The hatch seat of an acrylic pressure sphere is an aluminium ring with a conical flank. It must not bear directly on the acrylic, since the two materials shrink and creep differently under load.

Datum: the sphere's centre, which is also the apex of the cone.
- The acrylic's conical face has a half angle of 23 degrees and runs from 720 to 800 mm from the datum.
- The seat's flank is parallel to it, 2 mm away.
- The sea pushes the seat inward with 940 kN at full depth.
- A separate O-ring at the outer edge does the sealing, and another at the inner edge cushions the split keeper that holds the seat in. Neither must be crowded.
- Sea water, sun, and repeated dives.
- 4 a year.

The conical face has about 149,000 mm². To hold 940 kN on a slope of 23 degrees it must bear 940,000/(149,000 × sin 23°) = 16 MPa. Rubber would squeeze out at that pressure. Polycarbonate bears several times as much, yet is softer than aluminium and lets the two parts shift slightly without scoring the acrylic.

The liner is 2 mm thick, which fills the gap. It covers the acrylic's whole face, 80 mm along the slope, because any bare strip would load the rest harder and leave a pressure edge in the acrylic. It stops flush at both ends, so it stays out of the O-rings' space.

For four a year, a flat arc of 360 × sin 23° = 141 degrees is cut from 2 mm sheet, warmed, wrapped round a cone and trimmed until its ends butt, with no gap or overlap. The model shows the ring closed, without this joint. Wrapping keeps the thickness even, where stretching a whole sheet over the cone would thin it. That matters more here than a close diameter: the load seats the liner.

The model, in CadQuery:

```python
"""Top gasket."""

import math
import cadquery as cq

HULL_R = 800
HULL_WALL = 80
TOP_CONE = 23
GASKET_T = 2


def on_cone(angle, z, inside=GASKET_T):
    return z * math.tan(math.radians(angle)) - inside / math.cos(math.radians(angle)), z


def cone_span(angle):
    return (HULL_R - HULL_WALL) * math.cos(math.radians(angle)), HULL_R * math.cos(math.radians(angle))


angle = TOP_CONE

z0, z1 = cone_span(angle)
cone = (
    cq.Workplane("XZ")
    .polyline([on_cone(angle, z0), on_cone(angle, z0, 0), on_cone(angle, z1, 0), on_cone(angle, z1)])
    .close()
    .revolve(360, (0, 0, 0), (0, 1, 0))
)

result = cone
```
